- Screens the two X rails of a benchtop liquid handling robot from the work area. The rails lie on top of and under a moving aluminium beam.
- Datum: centre of the beam's front face; x along it, y forward, z up.
- Beam face: flat, 820 x 92 mm, with M3 threads 9 mm deep at x = 0, ±120, ±240 and ±360, z = ±41.
- The rails reach z = ±56 and must be hidden from the front.
- The carriage runs past: its shelves at z = ±62, its plate at y = 10.
- Brackets close both ends at x = ±384.
- Load: only a wiping hand.
- Splashes, 70% ethanol, 0 to 40 °C.
- 150 a year.

The cover has to hide rails that reach 56 mm from the beam's middle, yet let the carriage shelves pass at 62 mm. It is therefore 120 mm high, which leaves 2 mm at each edge.

It is an extruded 6063 profile, sawn to 767 mm, drilled and anodised. That leaves 0.5 mm to each end bracket. Aluminium grows with the beam. Polycarbonate would shift 360 x 45e-6 x 20 K = 0.3 mm at the end screws, and their holes give only 0.2 mm.

The wall is 3 mm. A 5 mm round bead along each edge stiffens the 14 mm that stand free beyond the beam and rounds the front of the edge for a wiping hand. The beads stand 5.5 mm off the beam, so the carriage plate clears them by 4.5 mm. A low rib runs beside each bead.

Fourteen 3.4 mm holes take M3 screws. Fine V grooves mark the two screw rows, and a third runs along the middle.

The model, in build123d:

```python
"""Beam cover, drawn lying on its back: from the same datum, y runs up here and z forward."""

from build123d import *

UP = (0, 0, 1)
SIDES, CUT = (-1, 1), Mode.SUBTRACT
ON, UNDER = (Align.CENTER, Align.CENTER, Align.MIN), (Align.CENTER, Align.CENTER, Align.MAX)
CLEAR = {2.5: 2.9, 3: 3.4, 4: 4.5, 5: 5.5, 8: 9}  # clearance holes
INNER, PLATE = 434, 8
RAIL_15 = dict(w=15, h=10, pitch=40, top=16, gap=4, wide=32, long=58.8, holes=25, deep=4)  # miniature profile rails, long carriages
END_X = INNER - RAIL_15["top"] - PLATE
BEAM_ROW = 41
BRACKET_W = 26
COVER_HALF, COVER_H, COVER_T, BEAD_D = END_X - BRACKET_W - 0.5, 120, 3, 5
COVER_HOLES = [(120 * i, s * BEAM_ROW) for i in range(-3, 4) for s in SIDES]


def seat(point, way, across=None):
    """A place whose z axis points along way."""
    return Plane(point, x_dir=across, z_dir=way).location


def flat(z, points, way=UP):
    return [seat((x, y, z), way) for x, y in points]


def drill(places, d, depth=PLATE):
    with Locations(*places):
        Cylinder(d / 2, depth, align=UNDER, mode=CUT)


with BuildPart() as p:
    with BuildSketch(Plane.YZ):
        Rectangle(COVER_H, COVER_T, align=ON[1:])
        with Locations(*[(s * (COVER_H - BEAD_D) / 2, COVER_T) for s in SIDES]):
            Circle(BEAD_D / 2)
        with Locations(*[(s * (COVER_H / 2 - 2 * BEAD_D), COVER_T) for s in SIDES]):
            Trapezoid(4, 1.5, 60, align=ON[1:])
        with Locations(*[(k * BEAM_ROW, COVER_T) for k in (-1, 0, 1)]):
            RegularPolygon(0.8, 4, mode=CUT)
    extrude(amount=COVER_HALF, both=True)
    drill(flat(COVER_T, COVER_HOLES), CLEAR[3])

result = p.part
```
